The lower plate of a drone's body ties four arm clamps together and closes the body from below. 200 a year. Datum: the plate's centre, x forward.

- Arm clamps at (±115, ±115), each with a 12 mm spigot 2.8 mm long and four M5 bolts 36.8 mm from it along x and y. Each spigot pulls outward with up to 5.5 kN.
- The body shell's inner wall runs through (210.5, 76), (116, 170.5), (100, 170.5) and (77, 147.5), mirrored to all quadrants. A 3 mm foam strip on the plate's edge must be squeezed to about 2 mm.
- M4 shell screws at (±45, ±134) and (±178, ±78); the moulded shell scatters.
- Clinched standoffs, 7.1 mm holes, at (±82, 0) and (0, ±82).
- M16 cable glands at x = 116, y = ±17 and ±51.
- An 8 mm vent at (-120, 0).
- Outdoors, IP65.

The spigots decide the thickness. In a 3 mm plate, 5.5 kN on 12 x 2.8 mm bears 164 MPa, which 6061-T6 takes. It is also soft enough for the standoffs to clinch into; a harder alloy would resist them.

The blank is laser cut, 417 x 337 mm, and follows the shell's wall at 2.2 mm, so the 3 mm foam is squeezed all round. Its corners have 3 mm radii.

The spigot and standoff holes need a closer size than the laser holds, so they are drilled. The M5 holes are 5.5 mm: they only clamp, because the spigots carry the shear. The M4 shell holes are opened to 5 mm to take up the moulding's scatter. The glands get 16.2 mm.

Everything lies in one flat profile, with no bends or pockets.

CAD program (FreeCAD, mm):

```python
"""Bottom plate."""

import math
import FreeCAD as App
import Part
from FreeCAD import Vector

ARM_ANGLES = (45, 135, 225, 315)
CLEAR = {2.5: 2.9, 3: 3.4, 4: 4.5, 5: 5.5, 6: 6.6, 8: 9}
PLATE_T = 3
LEG_X = 115
ROOT_R = LEG_X * math.sqrt(2)
ROOT_BOLT = 26
ROOT_SPIGOT_D = 12
BOTTOM_INSET = 4.7
VENT_AT = (-120, 0)
VENT_HOLE = 8
SHELL_HOLE = 5
SHELL_POSTS = [(sx * x, sy * y) for x, y in ((45, 134), (178, 78)) for sx in (1, -1) for sy in (1, -1)]
STANDOFF_HOLE = 7.1
HUB_POSTS = [(82, 0), (0, 82), (-82, 0), (0, -82)]
GLANDS, GLAND_HOLE = [(116, y) for y in (51, 17, -17, -51)], 16.2
NOSE_X, NOSE_Y, SIDE_Y, SIDE_X, WAIST_X, WAIST_Y = 213, 77, 173, 117, 76, 150


def sin(degrees):
    return math.sin(math.radians(degrees))


def cos(degrees):
    return math.cos(math.radians(degrees))


def tan(degrees):
    return math.tan(math.radians(degrees))


def turned(point, degrees):
    x, y = point
    return x * cos(degrees) - y * sin(degrees), x * sin(degrees) + y * cos(degrees)


def both_ways(quarter):
    """A closed outline from its corners in the first quadrant, listed from the +x end."""
    half = [*quarter, *[(-x, *rest) for x, *rest in reversed(quarter)]]
    return [*half, *[(x, -y, *rest) for x, y, *rest in reversed(half)]]


def outline(corners):
    """A polygon whose corners are (x, y, radius)."""
    points = [Vector(x, y, 0) for x, y, _ in corners]
    turns = []
    for k, (corner, at) in enumerate(zip(corners, points)):
        back = (points[k - 1] - at).normalize()
        on = (points[(k + 1) % len(points)] - at).normalize()
        half, radius = math.degrees(back.getAngle(on)) / 2, corner[2]
        leg = radius / tan(half)
        middle = at + (back + on).normalize() * (radius / sin(half) - radius)
        turns.append((at + back * leg, middle, at + on * leg))
    edges = []
    for (start, middle, end), (following, _, _) in zip(turns, turns[1:] + turns[:1]):
        edges.append(Part.Arc(start, middle, end).toShape())
        edges.append(Part.LineSegment(end, following).toShape())
    return Part.Face(Part.Wire(edges))


def plan(inset):
    """The body's outline in the first quadrant."""
    k = inset * tan(22.5)
    return [(NOSE_X - inset, NOSE_Y - k), (SIDE_X - k, SIDE_Y - inset), (WAIST_X + SIDE_Y - WAIST_Y + k, SIDE_Y - inset), (WAIST_X + k, WAIST_Y - inset)]


ROOT_BOLTS = [(sx * ROOT_BOLT, sy * ROOT_BOLT) for sx in (1, -1) for sy in (1, -1)]
FRAME_BOLTS = [turned((ROOT_R + x, y), a) for a in ARM_ANGLES for x, y in ROOT_BOLTS]
ROOT_SPIGOTS = [turned((ROOT_R, 0), a) for a in ARM_ANGLES]

plate = outline(both_ways([(x, y, 3) for x, y in plan(BOTTOM_INSET)])).extrude(Vector(0, 0, PLATE_T))

holes = []
for places, diameter in ((FRAME_BOLTS, CLEAR[5]), (ROOT_SPIGOTS, ROOT_SPIGOT_D), (SHELL_POSTS, SHELL_HOLE), (HUB_POSTS, STANDOFF_HOLE), (GLANDS, GLAND_HOLE), ([VENT_AT], VENT_HOLE)):
    for x, y in places:
        holes.append(Part.makeCylinder(diameter / 2, PLATE_T + 2, Vector(x, y, -1)))

result = plate.cut(holes)
Part.show(result)
```
